Needed 50,000 times a year: a wheel for the third stage of a small high-torque servo, carrying 1.28 N m at stall at up to 200 rpm, in grease. It is driven 4.45 times slower by a hardened pinion with 11 teeth of module 0.3 (25°, shift 0.45, 4.1 mm over the tips) at 9 mm centres. It turns a coaxial hardened pinion with 10 teeth of module 0.5 (25°, shift 0.4), cut down to 5.45 mm across where the wheel sits. On the other side a hub of 3.3 mm radius stands 11 mm from the axis, and the height free between a gear below and a roof above is 2.9 mm.

The ratio gives 49 teeth. Their tips at 15 mm pass the neighbouring hub by 11 - 7.5 - 3.3 = 0.2 mm, so the wheel can't grow and the load has to be met by face width and hardness. The tooth force is 1.28 / 0.00735 = 174 N. I use 2.4 mm of the 2.9 mm height and case-harden 16MnCr5.

The hole has 10 broached serrations, from 4.5 to 5.47 mm, for the pinion's stub teeth. Pressing one hard part into another risks cracking the case, and the hole may move a little in hardening. So it is 0.02 mm larger than the stubs, for the wheel to slide on and retaining compound to fill the play. Its flanks follow the stubs' involute, about 0.01 mm clear of it on each side. Flanks of two straight lines would be simpler, but they would cut 0.004 mm into the stub's curved flank at about 4.7 mm diameter, and the wheel wouldn't slide on. The serrations carry the torque themselves, at about 510 N on 11.4 mm², or 45 MPa.

The part in CadQuery (millimetres):

```python
"""Third wheel."""

import math
import cadquery as cq


class Gear:
    def __init__(self, module, teeth, shift, tip_d):
        self.module = module
        self.teeth = teeth
        self.shift = shift
        self.tip_d = tip_d


THIRD_WHEEL = Gear(0.3, 49, -0.45, 15)
THIRD_PINION = Gear(0.5, 10, 0.4, 6.3)
PRESSURE_ANGLE, BACKLASH = 25, 0.01  # off the thickness of each tooth
THIRD_WHEEL_T = 2.4
STUB = 0.45  # modules of tooth left outside the pitch circle where a pinion sits in its wheel
BOND_GAP = 0.02


def polar(r, degrees):
    return r * math.cos(math.radians(degrees)), r * math.sin(math.radians(degrees))


def root_d(gear):
    return gear.module * (gear.teeth - 2.5 + 2 * gear.shift)


def stub_d(gear):
    return gear.module * (gear.teeth + 2 * STUB)


def flank(gear, inner_d, outer_d, thinning):
    """(radius, half the tooth's width in degrees) from inner_d to outer_d."""
    alpha = math.radians(PRESSURE_ANGLE)
    base_r = gear.module * gear.teeth / 2 * math.cos(alpha)
    at_pitch = (math.pi / 2 + 2 * gear.shift * math.tan(alpha) - thinning / gear.module) / gear.teeth
    points = []
    for k in range(5):
        r = (inner_d + (outer_d - inner_d) * k / 4) / 2
        roll = math.acos(min(base_r / r, 1))
        points.append((r, math.degrees(at_pitch + math.tan(alpha) - alpha - math.tan(roll) + roll)))
    return points


def toothed_outline(points, teeth):
    """A closed outline with these flanks, round at tip and root, with a tooth on +x."""
    (root_r, root_half), (tip_r, tip_half), pitch = points[0], points[-1], 360 / teeth
    outline = cq.Workplane("XY")
    for k in range(teeth):
        a = k * pitch
        outline = (
            outline.spline([polar(r, a - half) for r, half in points])
            .threePointArc(polar(tip_r, a), polar(tip_r, a + tip_half))
            .spline([polar(r, a + half) for r, half in reversed(points)])
            .threePointArc(polar(root_r, a + pitch / 2), polar(root_r, a + pitch - root_half))
        )
    return outline.close()


def teeth_outline(gear):
    """The outline of a spur gear, with a tooth on +x."""
    return toothed_outline(flank(gear, root_d(gear), gear.tip_d, BACKLASH), gear.teeth)


def serration_bore(pinion):
    """The hole that is drilled in a wheel before it is broached."""
    return round(root_d(pinion) + 0.7 * pinion.module, 1)


def serration_outline(pinion, tight):
    """The broached hole: its flanks follow the stubs' involute, and it is round at tip and root."""
    points = flank(pinion, serration_bore(pinion), stub_d(pinion) - tight, BACKLASH + tight)
    return toothed_outline(points, pinion.teeth)


gear = THIRD_WHEEL
thickness = THIRD_WHEEL_T
its_pinion = THIRD_PINION
tight = -BOND_GAP

result = teeth_outline(gear).extrude(thickness).cut(serration_outline(its_pinion, tight).extrude(thickness))
```
